- Job: the top of a welded steel pedestal that carries a robot arm, its upper face 450 mm above the floor.
- Above: the arm's cast foot, 610 mm square and open in the middle. Eight M20 screws come down through it at (±265, ±205) and (±205, ±265) mm from the centre, and reach 22 mm below the foot's face.
- Below: four upright steel plates, 10 mm thick, forming a square of 570 mm outside on the same centre. Nothing may stand out under the deck where the screws pass close to these plates.
- Load: 22 kN m of tilting moment and 7.8 kN m of torque about the upright axis, reversing.
- Dry hall, painted.
- 60 a year.

The deck spreads eight screw loads into four thin walls. The arm can tilt it in any direction, so the worst screw, 335 mm out, pulls 22,000,000 x 335 / 449,000 = 16 kN, which is little for an M20, so threads cut straight into S235 plate will do and no nuts are needed inside a closed pedestal.

The plate is 25 mm thick. The screws engage 22 mm, more than their diameter, and end 3 mm short of the underside, so they cannot touch the walls even though the outermost threads come right up to the walls' inner faces.

At 620 mm square the deck stands 25 mm past the walls all round, which leaves a ledge for the outside fillet weld, and 5 mm past the foot. A 300 mm opening in the middle, where the foot is open too, takes out 14 kg. Outline and opening are cut by laser; the threads are drilled and tapped in a jig. Corners have a 20 mm radius and edges are broken 0.4 mm before welding and painting.

The model, in CadQuery:

```python
"""Pedestal deck. z = 0 is its underside, 425 mm above the floor; the arm's foot stands on z = 25."""

import cadquery as cq


def corners(x, y):
    return [(x, y), (-x, y), (-x, -y), (x, -y)]


BREAK = 0.4
FOOT_HOLES = corners(265, 205) + corners(205, 265)
PEDESTAL_TOP = (620, 25)

result = (
    cq.Workplane("XY")
    .rect(PEDESTAL_TOP[0], PEDESTAL_TOP[0])
    .extrude(PEDESTAL_TOP[1])
    .edges("|Z")
    .fillet(20)
    .faces(">Z")
    .workplane(origin=(0, 0, 0))
    .hole(300)
    .faces("|Z")
    .edges()
    .chamfer(BREAK)
    # M20, tapped through
    .faces(">Z")
    .workplane(origin=(0, 0, 0))
    .pushPoints(FOOT_HOLES)
    .hole(20)
)
```
